Behind an opening in the back of a furnace's column lie 110 V heater cables. The opening is used for tying them at assembly and for repairs, and needs a cover.

All sizes are from the centre of the opening, in mm.

- Opening: 92 wide, 100 high, in a flat steel face.
- M4 nuts are fixed in that face at x ±35, 60 above and 60 below the centre.
- The face is flat out to x ±55, where its bends begin.
- A heel projects from the column 75 below the centre.
- Fingers must be kept from the cables, and removal must need a tool.
- The column is strong enough without the cover, which carries no load.
- The column is painted, and earthed.
- Laboratory air.
- Quantity: 150 a year.

With no load to carry and a flat face to lie on, the cover can be a plain plate. I laser-cut it from 1.5 mm DC01 and coat it; there is nothing to fold.

- **Width, 108 mm.** It laps the opening by 8 mm on each side and ends 1 mm before the column's bends. A plate wider than 110 mm would stand off the face at its edges.
- **Height, 140 mm.** The nuts lie 10 mm beyond the opening at top and bottom, and the plate runs 10 mm past them, so each screw has metal all round. The lower edge stays 5 mm above the heel.
- **Screws.** Four 4.5 mm holes give M4 screws 0.25 mm of play all round. The screws make a tool necessary, and with the nuts fixed in the column one hand can hold the plate while the other drives them.
- **Earth.** On plain screws the plate would have no sure earth: its coat parts it from the column and from the screw heads, and a chafed cable could make it live. So one screw has a toothed lock washer DIN 6798 M4 under its head, which bites through the coat and earths the plate through screw and nut. I ask the column's designer to keep the M4 threads of all four nuts free of paint, so that the washer can go under any of the screws.

The corners are rounded to 6 mm.

CAD program (OpenSCAD, mm):

```openscad
// Lower hatch.

$fn = 96;

SHEET = 1.5;  // painted steel
CLEAR_4 = 4.5;  // a toothed washer under one screw head earths the plate
HATCH_W = 108;
HATCH_LAP = 20;
HATCH_R = 6;
HATCH_PITCH = 70;
LOWER_HATCH = [115, 100];

eps = 0.01;

function apart(pitch) = [-pitch / 2, pitch / 2];

module pad(w, h, r) {
    offset(r = r)
        square([w - 2 * r, h - 2 * r], center = true);
}

module hatch_screws(middle, high) {
    for (z = apart(high + HATCH_LAP), x = apart(HATCH_PITCH))
        translate([x, middle + z])
            children();
}

high = LOWER_HATCH[1];

difference() {
    linear_extrude(SHEET)
        pad(HATCH_W, high + 2 * HATCH_LAP, HATCH_R);

    hatch_screws(0, high)
        translate([0, 0, -eps])
            cylinder(d = CLEAR_4, h = SHEET + 2 * eps);
}
```
